An operator raises a plate with a long hand lever. This part joins the lever's rod to the shaft that it turns. Measure along the shaft from the outer face of a moving cover.

- Shaft: 12 mm, ends at 18.5. From 5.5 outward it has a flat, 5 from the axis. A 6.2 cross hole square to the flat lies at 11.5. M3 thread in its end.
- Rod: 8 mm, its shoulder bearing on the flat. From there an M6 tail passes through the shaft and ends 17 beyond the axis.
- Load: 100 N at the lever's end, 390 from the axis, so 39 N m.
- Room: the deck lies 19 below the axis; the cover must not be touched.
- No play at the grip. 60 a year.

I let the rod do the clamping. The hub has an 8 mm reamed seat on one side and an M6 thread on the other. Screwing the rod in drives its shoulder onto the flat while the thread pulls the hub's far side against the shaft, so the play goes out.

Torque crosses between rod and shaft at two faces 11 mm apart: 39 000 / 11 = 3.5 kN on each. The hub's seat holds the rod against its bending and against the force at the flat, 7 mm from the seat's middle: 37 800 + 3 545 × 7 = 62 600 N mm. That presses the seat with up to 6 × 62 600 / (8 × 12²) + 3 445 / (8 × 12) = 362 MPa. 6061-T6 yields under such a pressure at about 386 MPa, too near for a seat that must stay free of play, so the hub must be made of 7075-T6, whose plain yield strength is already about 500 MPa.

It is turned from bar to 36 mm, which clears the deck by 1 mm and is as large as I dare go. That leaves 12 mm of seat for the rod and 11 mm of engaged thread. The hub is 20 long and starts 1.5 from the cover. Its 12 mm bore is blind, 17 deep, and an M3 countersunk screw through the 3 mm end wall holds it on the shaft.

The part in FreeCAD (millimetres):

```python
"""Lever hub. z runs outward along the shaft from the hub's inner face, 1.5 from the cover.

HUB_X and SHAFT_END count from the machine's middle, 222.5 inside the cover's outer face.
"""

import FreeCAD as App
import Part
from FreeCAD import Vector

RIGHT = Vector(1, 0, 0)
LEFT = Vector(-1, 0, 0)
CLEARANCE = {2: 2.4, 2.5: 2.9, 3: 3.4, 4: 4.5, 5: 5.5, 6: 6.6}
SUNK_HEAD = 2.24  # ISO 10642, times the thread
SHAFT_D = 12
HUB_X = 224
HUB_D = 36
HUB_T = 20
SHAFT_END = 241
LEVER_D = 8
LEVER_M = 6


def rod(d, z0, z1):
    return Part.makeCylinder(d / 2, z1 - z0, Vector(0, 0, z0))


def countersunk(m, depth, z):
    hole = rod(CLEARANCE[m], z - depth, z)
    head_h = (SUNK_HEAD - 1) * m / 2
    head = Part.makeCone(m / 2, SUNK_HEAD * m / 2, head_h, Vector(0, 0, z - head_h))
    return hole.fuse(head)


def rims(shape):
    """The outer edges of the lowest and highest face."""
    return [edge for edge in shape.Edges if isinstance(edge.Curve, Part.Circle)]


hub = rod(HUB_D, 0, HUB_T)
hub = hub.makeChamfer(1, rims(hub))
hub = hub.cut(rod(SHAFT_D, 0, SHAFT_END - HUB_X))
hub = hub.cut(countersunk(3, HUB_T, HUB_T))

# Lever holes, from the axis out through the rim
middle = Vector(0, 0, HUB_T / 2)
hub = hub.cut(Part.makeCylinder(LEVER_D / 2, HUB_D, middle, LEFT))
hub = hub.cut(Part.makeCylinder(LEVER_M / 2, HUB_D, middle, RIGHT))

result = hub.removeSplitter()
Part.show(result)
```
